A 95 g camera battery lies on a 2.5 mm seat and leaves it by sliding 6.5 mm endways; this part must stop that, against knocks of 20 N, until a thumb lets it go. From the battery's end face and the seat's surface, the seat has a cut-out 12.4 mm wide, starting at the battery's end, and under it the case has a pocket reaching 5.8 mm out, 17.4 mm wide and 9.6 mm below the surface. A spring 3.2 mm across and 9.1 mm long stands on the pocket's floor and pushes up with about 2 N. The case's side ends 7.7 mm out, its edge 2.5 mm below the surface. Dry outdoor use; 2,000 a year.

The latch moves straight up and down behind the battery. Its catch rises 1.8 mm above the seat. Pressing must take it below the surface, even when the latch tips, so I allow 2.6 mm of travel.

A flange 17 mm wide and 4.5 mm deep sets both ends of that travel. It is too wide for the cut-out, which stops it upwards, and it meets the pocket's floor when pressed.

The button starts 7 mm out, beyond the battery's 6.5 mm path, and stands 4.2 mm above the seat. It overhangs the case's side by 3 mm, where a thumb finds it. Its underside clears the case's edge by 0.2 mm at full press, if the latch stays square.

It doesn't: the thumb presses about 6 mm outside the spring, and the latch tips by nearly 4 degrees in its 0.2 mm gaps. With only 2.1 mm of travel and the button's underside 0.6 mm lower, the button would then meet the case's edge with the catch still about 0.1 mm above the seat, where the battery can snag. With the travel and the underside I chose, the tipped button just clears the edge, and the catch ends about 0.5 mm below the surface.

I mould it in polycarbonate, which stands knocks. The spring sits in a 3.4 mm hole, 6.5 mm deep, and two 2 mm holes beside it core out the thick middle against sink marks. Most sides have 0.75 degrees of draft.

The part in CadQuery (millimetres):

```python
"""Battery latch. Up is -y; the battery's end face lies at x = 34.8, the seat's surface at y = -39.5, and the latch's middle at z = 22.05."""

import cadquery as cq

cover_t = 2.5
seam_z = 41
bay_y = -37
rebate = 0.6
pack_z = (cover_t + seam_z + rebate) / 2
seat_t = 2.5
latch_x = (35, 40.4)
latch_w = 12
latch_h = 1.8
latch_travel = 2.6  # takes the catch below the seat even when the latch tips under the thumb
latch_flange, latch_spring = (17, 4.5), (3.2, 0.35, 9.1, 13)  # spring: outside, wire, fitted, free
latch_mid, latch_cores = sum(latch_x) / 2, 7.6
thumb_x, thumb_h = (41.8, 45.5), 4.2  # the latch's button, beyond the pack's path


def panel(width, height, r):
    """A rounded rectangle about the origin, as a sketch."""
    return cq.Sketch().rect(width, height).vertices().fillet(r)


latch_floor_y = bay_y + latch_flange[1] + latch_travel
latch_spring_y = latch_floor_y - latch_spring[2]
seat_y = bay_y - seat_t
draft = 0.75
latch_under_y = bay_y - latch_travel - 0.2  # clears the case's edge when the latch tips
latch_depth = latch_x[1] - latch_x[0]
thumb_w = latch_w - 0.4


def latch_holes():
    """The spring's seat, between two holes that core the latch out."""
    return (
        cq.Workplane("ZX", origin=(latch_mid, latch_spring_y, pack_z))
        .circle(latch_spring[0] / 2 + 0.1)
        .rarray(latch_cores, 1, 2, 1)
        .circle(1)
        .extrude(latch_spring[2], taper=-draft)
    )


top, thumb = seat_y - latch_h, seat_y - thumb_h

flange = (
    cq.Workplane("ZX", origin=(latch_mid, bay_y, pack_z))
    .placeSketch(panel(latch_flange[0], latch_depth, 1.5))
    .extrude(latch_flange[1], taper=draft)
)
catch = (
    cq.Workplane("XZ", origin=(latch_mid, bay_y, pack_z))
    .placeSketch(panel(latch_depth, latch_w, 1.5))
    .extrude(bay_y - top, taper=draft)
)
# the catch's top runs on to the button
button = (
    cq.Workplane("XZ", origin=((latch_mid + thumb_x[1]) / 2, latch_under_y, pack_z))
    .placeSketch(panel(thumb_x[1] - latch_mid, thumb_w, 1))
    .extrude(latch_under_y - thumb, taper=draft)
)
neck = (
    cq.Workplane("XZ", origin=((latch_mid + latch_x[1]) / 2, bay_y, pack_z))
    .rect(latch_x[1] - latch_mid, thumb_w)
    .extrude(bay_y - latch_under_y)
)
above_catch = (
    cq.Workplane("XY")
    .polyline([(0, top), (thumb_x[0], top), (thumb_x[0] + 0.3, thumb), (0, thumb)])
    .close()
    .extrude(seam_z)
)

result = flange.union(catch).union(button).union(neck).cut(above_catch).cut(latch_holes())
```
